- Holds a 10 mm carbon tube in a ring under a drone. Two of these hold each tube, and nothing else stops it sliding out.
- The ring's eye is 13.5 mm in diameter and 5.5 mm long, with 0.3 mm chamfers. The part goes in by hand from one side and must stay there.
- A battery carriage slides on the tubes. Moving it drags each tube with up to 18 N, so 9 N falls on each of these parts.
- The carriage stops against its end face. Every millimetre it stands out from the ring costs a millimetre of travel.
- The tube is pushed through once, at assembly; soapy water is allowed.
- Sun, rain, −5 to 40 °C.
- 80,000 a year.

With no clamp or screw, the grip has to come from squeezed rubber. The bore is moulded at 9.2 mm. A 10 mm tube in a 13.5 mm eye leaves 1.75 mm for a wall that was 2.15 mm, a squeeze of 19 %. I estimate at least 20 N of hold from each grommet at the loosest fit, against 9 N needed; that is still to be tested. Dry, the tube is too tight to push by hand, so it goes in wet.

EPDM stands sun and rain. The part is compression moulded, with the halves parted through the axis and a mandrel for the bore.

A 5.5 mm groove sits in the ring between two lips of 15.5 mm, which overlap the eye by 1 mm a side. Their outer edges are rounded to 1.4 mm so that one lip folds through. At 2.4 mm each the lips make the grommet 10.3 mm long. Chamfers in the bore lead the tube in.

The part in CadQuery (millimetres):

```python
"""Grommet."""

import cadquery as cq

LEAD_IN = 0.3
HANGER_T = 5.5
HANGER_BORE = 13.5
GROMMET_D, GROMMET_LIP, GROMMET_BORE = 15.5, 2.4, 9.2  # as moulded; the rail squeezes the wall against the hanger's eye, and this grip alone holds it


def both_sides(points):
    """The points below the x axis, and back along their mirror images."""
    return [(x, -y) for x, y in points] + [(x, y) for x, y in reversed(points)]


def make_grommet():
    bore, groove, lip, inner, outer = GROMMET_BORE / 2, HANGER_BORE / 2, GROMMET_D / 2, HANGER_T / 2, HANGER_T / 2 + GROMMET_LIP
    return (
        cq.Workplane("XZ")
        .polyline(both_sides(((bore, outer), (lip, outer), (lip, inner), (groove, inner))))
        .close()
        .revolve(360, (0, 0, 0), (0, 1, 0))
        .faces("<Z or >Z")
        .edges(cq.selectors.RadiusNthSelector(-1))
        .fillet(1.4)
        .faces("<Z or >Z")
        .edges(cq.selectors.RadiusNthSelector(0))
        .chamfer(2 * LEAD_IN)
    )


result = make_grommet()
```
